The top of a busbar housing is a hollow deck, open at both ends. Left so, it would act as a flue that carries warm air and dust from one joint to the next, so it needs a stop near each end.

- Hollow: 69 mm wide and 17.5 mm high, with 0.5 mm corner radii, in extruded aluminium. Its size varies by a few tenths of a millimetre.
- Depth available: 90 mm from the end. Beyond that, screw tips stand into the hollow.
- Put in by hand from the end, without tools.
- No load but its own weight and slight draughts.
- −15 °C when idle, about 83 °C at full current, for decades without attention.
- Two in each section, so 2,400 a year.

A soft plug can close a hollow whose size varies, and silicone sealant keeps it there. I cut it from silicone foam, which stays springy through years at 83 °C and doesn't stiffen at −15 °C. The outline is a plain rectangle, so a simple steel-rule die does for 2,400 a year.

The plug is 71 x 19.5 mm, 1 mm larger than the hollow on every side. Pushed in, it is squeezed by 2/19.5, or about 10%, in height. That takes up the extrusion's few tenths, and a finger can still push it home. The corners have a 1.5 mm radius, the hollow's 0.5 plus the same 1 mm, so the foam is oversize by an equal amount there too.

It is 10 mm thick, more than half the hollow's height, which keeps it from tipping over as it is pushed in. It takes up little of the 90 mm before the screw tips.

CAD program (FreeCAD, mm):

```python
"""Baffle."""

import FreeCAD as App
import Part
from FreeCAD import Vector

WIDTH = 132
WALL = 3
RECESS = 17
WEB_OUT = WIDTH / 2 - RECESS
WEB_IN = WEB_OUT - WALL
AXIS_Z = 72  # middle of the bars
DIE_R = 0.5  # corners of the extrusions
BAR_H = 95
WRAP_T = 0.5  # two layers of polyester film with their adhesive
WRAP_H = BAR_H + 2 * WRAP_T
LINER_T = WRAP_T
CORE_HALF = WRAP_H / 2 + 2 * LINER_T
DECK_Z = AXIS_Z - CORE_HALF  # the stack stands here
DECK_T = 2.5
SLIT = 2
RIGHT_STRAP_T = 14
RIGHT_RAIL_X = WEB_OUT - RIGHT_STRAP_T - SLIT
RAIL_T = 10
UPPER_HOLLOW_W = WEB_IN + RIGHT_RAIL_X - RAIL_T
HOLLOW_H = DECK_Z - DECK_T - WALL
BAFFLE_T = 10
BAFFLE_OVER = 1  # all round
wide = UPPER_HOLLOW_W

# Silicone foam, so that a hollow deck is no flue from joint to joint
length = wide + 2 * BAFFLE_OVER
height = HOLLOW_H + 2 * BAFFLE_OVER
plug = Part.makeBox(length, height, BAFFLE_T, Vector(-length / 2, -height / 2, -BAFFLE_T / 2))
corners = [e for e in plug.Edges if abs(e.Vertexes[0].Z - e.Vertexes[1].Z) > BAFFLE_T / 2]
plug = plug.makeFillet(DIE_R + BAFFLE_OVER, corners)

result = plug
Part.show(result)
```
